- Cross member in the roof frame of a 1,400 kg cabinet; a crane lifts the cabinet by two eyes on this member and two further forward.
- It joins two side rails, 40 x 40 tube, whose inner faces are 605 apart. Its top and underside are level with theirs.
- Datum: middle of the member, at its underside.
- Eyes screw into round steel bosses, 40 in diameter and 49 long, at 258 to each side. The bosses start 3 above the datum and end 12 above the member's top.
- Worst load: two diagonal eyes carry everything, so one boss here pulls up with 7 kN.
- A clamp for two water pipes hangs below, on two M6 screws at 12 to each side.
- Indoor air; 200 a year.

One eye can pull 7 kN at 44.5 mm from the side rail, which bends the member with at most 310 N m. A 60 x 40 mm tube with 3 mm walls, laid flat, keeps the 40 mm height of the rails and leaves 10 mm beside each 40 mm boss.

At the boss the upper wall is cut away by a 40.5 mm hole. Counting that hole as empty, the section still has roughly 3,300 mm3, and the stress stays below 100 MPa in S235.

Only the upper wall is bored for the boss, which passes through it, stands on the lower wall and is welded round where it leaves the top.

The pipe clamp's two M6 threads are tapped in the lower wall, 24 mm apart.

The tube is sawn to 605 mm, bored in a jig, welded in, then drilled and tapped for the clamp and powder coated with the frame.

The model, in build123d:

```python
"""Rear lifting beam. x runs along it and z up; the origin is on the tube's axis, 20 above the datum at its underside."""

from build123d import *

WIDTH = 700
PAN = 7.5  # depth of the folded walls and panels
EYE_X = 258
BOSS_HOLE = 40.5
TUBE, TUBE_WALL, TUBE_R = 40, 3, 5
DEEP_TUBE = 60
FRAME_X = WIDTH / 2 - PAN
INNER_X = FRAME_X - TUBE
PORT_CLAMP_BOLT_X = 12
X, Y, Z = Vector(1, 0, 0), Vector(0, 1, 0), Vector(0, 0, 1)
UP = (Align.CENTER, Align.CENTER, Align.MIN)
CUT = Mode.SUBTRACT
BOTH = (-1, 1)


def at(point, way=Z, across=None):
    """A place whose z points along way and whose x along across."""
    return Location(Plane(point, x_dir=across or (Y if abs(way.X) > 0.5 else X), z_dir=way))


def drill(d, points, way, depth, mode=CUT):
    with Locations(*[at(point, way) for point in points]):
        Cylinder(d / 2, depth, align=UP, mode=mode)


def box_tube(plane, w, h, length, wall=TUBE_WALL, r=TUBE_R):
    with BuildSketch(plane) as section:
        RectangleRounded(w, h, r)
        RectangleRounded(w - 2 * wall, h - 2 * wall, r - wall, mode=CUT)
    extrude(section.sketch, amount=length)


ACROSS = Plane.YZ.offset(-INNER_X)


def make_lifting_beam():
    with BuildPart() as beam:
        box_tube(ACROSS, DEEP_TUBE, TUBE, 2 * INNER_X)
        drill(BOSS_HOLE, [(s * EYE_X, 0, TUBE / 2) for s in BOTH], -Z, TUBE_WALL)
    return beam.part


with BuildPart() as beam:
    add(make_lifting_beam())
    drill(6, [(s * PORT_CLAMP_BOLT_X, 0, -TUBE / 2) for s in BOTH], Z, TUBE_WALL)

result = beam.part
```
